- Bottom plate of a benchtop ultrasonic cleaner. It closes the housing, carries the generator board and stands on four feet.
- Datum: centre of the plan, front at +y.
- The housing is 312 x 162 mm outside, with flat flanges turned in 14 mm. They hold M4 rivet nuts at (±71, -74), (±110, 74) and (±149, 0), whose heads, 7 mm across and 0.5 high, stand below the flange.
- Feet at (±130, ±56), on M4 threads; about 30 N each.
- Board standoffs, welded on, at x = -110, -16 and 70, y = ±47. The board covers x from -115 to 75.
- An earth stud, welded on, at (130, 33).
- Cooling air enters here; openings under 4 mm wide.
- Repairers take it off and put it back.
- 3,000 a year.

The housing's flanges stiffen the edges, so the base can stay a flat sheet: 1 mm stainless 304, sheared and turret punched, with no bends. Standoffs and the earth stud weld straight on to it.

It measures 310 x 160 mm, so its cut edges stay 1 mm inside the housing's faces.

The screw holes are 8 mm, not 4.5, because they must pass over the 7 mm heads of the rivet nuts; otherwise the plate would rest on the heads and not on the flanges. Washers of 12 mm bridge the holes. Front and rear screws are spaced differently, so a repairer cannot fit the plate back to front.

Air enters through seven slots near each end, 18 x 3 mm, about 730 mm² in all. They lie beyond the ends of the board. The feet get 6 mm holes for rivet nuts, as 1 mm of sheet is too thin for an M4 thread.

CAD program (build123d, mm):

```python
"""Base."""

from build123d import *

FEET = [(x, y) for x in (-130, 130) for y in (-56, 56)]
BASE_L, BASE_W, BASE_T, BASE_HOLE = 310, 160, 1, 8  # the holes clear the rivet nuts' heads
BASE_SCREWS = [(-71, -74), (71, -74), (-110, 74), (110, 74), (-149, 0), (149, 0)]  # the base fits one way only
VENT_L, VENT_W = 18, 3
VENTS = [(x, y) for x in (-130, 130) for y in range(-18, 19, 6)]
RIVET_D = 6

with BuildPart() as p:
    with BuildSketch():
        Rectangle(BASE_L, BASE_W)
        with Locations(BASE_SCREWS):
            Circle(BASE_HOLE / 2, mode=Mode.SUBTRACT)
        with Locations(VENTS):
            SlotOverall(VENT_L, VENT_W, mode=Mode.SUBTRACT)
        with Locations(FEET):
            Circle(RIVET_D / 2, mode=Mode.SUBTRACT)
    extrude(amount=BASE_T)

result = p.part
```
